- A pin against which a microplate is pushed, so that it always stands in the same place. Three per instrument: 900 a year.
- Datum: the floor of the aluminium holder in which it stands. The floor is 7 mm thick and must stay closed underneath.
- The plate's underside is 3 mm above the floor. Its lowest permitted flange is 2.41 mm high, and that flange must touch the pin's side.
- The pin's axis is 2.5 mm outside the plate's nominal edge.
- The operator lowers the plate by hand, without looking closely.
- Loads: about 2 N from a spring all the time, and a 50 N shove now and then.
- Salt buffer is spilt on it and wiped off.

The axis stands 2.5 mm off the plate, so the working diameter is 5 mm. A small round part is turned from bar. Free-cutting stainless, 303, would turn most easily, but its sulphides let salt pit it, and buffer that creeps under the pin's shoulder is not wiped off. So the pin is of 316L, passivated.

The 5 mm cylinder rises 6 mm from the floor. That is 3 mm above the plate's underside, so even the lowest flange bears on a straight side. Above it a cone 5 mm high narrows to 2 mm across and guides a plate that comes down up to 1.5 mm off.

Below the floor is a knurled 3 mm shank, 4.5 mm long, pressed into a blind hole. It needs no screw, and the 7 mm floor stays closed. The step from 3 to 5 mm sets the height.

A 50 N shove at the top of the flange, 5.4 mm up, bends the shank with 270 N·mm, about 100 MPa, which 316L bears: it yields at about 200 MPa.

The part in build123d (millimetres):

```python
"""Locator post. Knurled and pressed in below z = 0."""

from build123d import *

BASIN_DEEP = 3
POST_D = 5
POST_SHANK = 4.5


def outline(points, radius=0, plane=Plane.XY):
    """A sketch through the points; a third number is that corner's own radius."""
    with BuildSketch() as sketch:
        Polygon(*[p[:2] for p in points], align=None)
        for x, y, *own in points:
            if r := own[0] if own else radius:
                fillet(sketch.vertices().sort_by_distance((x, y, 0))[0], r)
    face = sketch.sketch.face()
    return plane * (face if face.normal_at().Z > 0 else -face)


def turned(profile):
    """A solid of revolution about z through (radius, z)."""
    with BuildPart() as piece:
        revolve(outline(profile, plane=Plane.XZ), Axis.Z)
    return piece.part


r = POST_D / 2

result = turned([(0, -POST_SHANK), (1.2, -POST_SHANK), (1.5, 0.5 - POST_SHANK), (1.5, 0), (r, 0), (r, BASIN_DEEP + 3), (1, BASIN_DEEP + 8), (0, BASIN_DEEP + 8)])
```
